Close the open side of a milled box that forms a robot's upper arm, so that it resists twist: 62 N m at most. Box: 58 x 24 mm at the waist, 6 mm walls, 3 mm floor.

Rim outline, in (x, z, radius): a belt round (0,0,38), (-50,105,118), (0,205,34) and a hollow (-52,105,62), minus discs of radius 46 at (0,0) and 41 at (0,205). Reducers of radius 45 and 40 turn inside those discs.

M3 threads in the rim: (-9.5,49), (24,42.5), (43.5,24), (54,53), (64,90), (64,120), (51,162), (40.5,186), (21,166.5), (-8.5,161), (13,105).

M3 cover screws pass at (20,85), (52,72), (20,125), (52,138), and 3 mm setting pins at (34.6,34.6), (31.1,173.9).

A liner leaves 6 mm above the rim; its posts at the cover screws will be cut to suit your top face. Indoors; 150 a year.

A closed box carries twist as shear running round its walls. The middle line encloses about 52 x 24 mm, so the flow is 62,000 / (2 x 1,248) = 25 N/mm. In 3 mm of 6061 that is only 8 MPa. I keep 3 mm all the same, to match the floor: twist stiffness depends on both skins.

The joint to the rim matters more. On the long side the screws stand 26 to 44 mm apart, so each would have to hold at least 25 x 26 = 650 N by friction. An M3 at 2 kN holds about 300. So the lid is bonded with epoxy as well. Over the 6 mm rim the glue sees 25 / 6 = 4 MPa, and the screws clamp it while it sets.

That leaves a flat sheet, cut by laser in one pass. It overhangs the rim by 0.5 mm, which still leaves 0.5 mm to the reducers. All 17 holes are 3.4 mm, so that the threads and reamed holes below do the locating.

The part in CadQuery (millimetres):

```python
"""Arm lid. The box's rim lies at y = -13, and y points out of the box."""

import math
import cadquery as cq

UPPER_ARM = 205
SHOULDER_MASTER = (49, 45)
ELBOW_MASTER = (44, -45)

OUTPUT_FACE = 33
GEAR_17_OUTSIDE = 80
GEAR_20_OUTSIDE = 90
HOUSING_FLANGE = 6.5
GAP = 1
BRACKET_FACE = 13.5
PITCH_SEAT = BRACKET_FACE - HOUSING_FLANGE
ARM_PLATE_OUTLINE = ((0, 0, 38), (-50, 105, 118), (0, UPPER_ARM, 34), (-52, 105, -62))
ARM_PLATE_FACE = PITCH_SEAT - OUTPUT_FACE
ARM_END = 11
ARM_DEPTH = 24
ARM_SKIN = 3
ARM_PLATE_BACK = ARM_PLATE_FACE - ARM_END
ARM_LID_SEAT = ARM_PLATE_BACK + ARM_DEPTH
ARM_LID_FACE = ARM_LID_SEAT + ARM_SKIN
ARM_SCREWS = ((20, 85), (52, 72), (20, 125), (52, 138))
ARM_LID_SCREWS = ((-9.5, 49), (24, 42.5), (43.5, 24), (54, 53), (64, 90), (64, 120), (51, 162), (40.5, 186), (21, 166.5), (-8.5, 161), (13, 105))
CLEARANCE = {2: 2.4, 2.5: 2.9, 3: 3.4, 4: 4.5, 5: 5.5, 6: 6.6}


def side(y):
    """The plane of x and z at y. It faces -y."""
    return cq.Workplane("XZ", origin=(0, y, 0))


def polar(radius, angle):
    return radius * math.cos(math.radians(angle)), radius * math.sin(math.radians(angle))


def belt(plane, arcs, inset=0):
    """The outline that runs anticlockwise round circles (x, y, radius) as a belt does; a negative radius is a hollow."""
    arcs = [(x, y, radius - inset) for x, y, radius in arcs]
    normals = [
        math.atan2(yb - ya, xb - xa) - math.acos((ra - rb) / math.hypot(xb - xa, yb - ya))
        for (xa, ya, ra), (xb, yb, rb) in zip(arcs, arcs[1:] + arcs[:1])
    ]

    def on(k, angle):
        x, y, radius = arcs[k]
        return x + radius * math.cos(angle), y + radius * math.sin(angle)

    outline = plane.moveTo(*on(-1, normals[-1]))
    for k, (_, _, radius) in enumerate(arcs):
        a, b = normals[k - 1], normals[k]
        middle = a + ((b - a) % math.tau - math.tau * (radius < 0)) / 2
        outline = outline.lineTo(*on(k, a)).threePointArc(on(k, middle), on(k, b))
    return outline.close()


elbow_x, elbow_z = polar(*ELBOW_MASTER)
ARM_MASTERS = [polar(*SHOULDER_MASTER), (elbow_x, elbow_z + UPPER_ARM)]


def arm_box(y, depth, inset=0):
    """The outline of the box's rim, between the two reducers, extruded from y."""
    body = belt(side(y), ARM_PLATE_OUTLINE, inset).extrude(depth)
    for z, outside in ((0, GEAR_20_OUTSIDE), (UPPER_ARM, GEAR_17_OUTSIDE)):
        body = body.cut(side(y).moveTo(0, z).circle(outside / 2 + GAP + inset).extrude(depth))
    return body


screw_holes = (
    side(ARM_LID_FACE)
    .pushPoints([*ARM_SCREWS, *ARM_LID_SCREWS, *ARM_MASTERS])
    .circle(CLEARANCE[3] / 2)
    .extrude(ARM_SKIN)
)
lid = arm_box(ARM_LID_FACE, ARM_SKIN, -0.5).cut(screw_holes)

result = lid
```
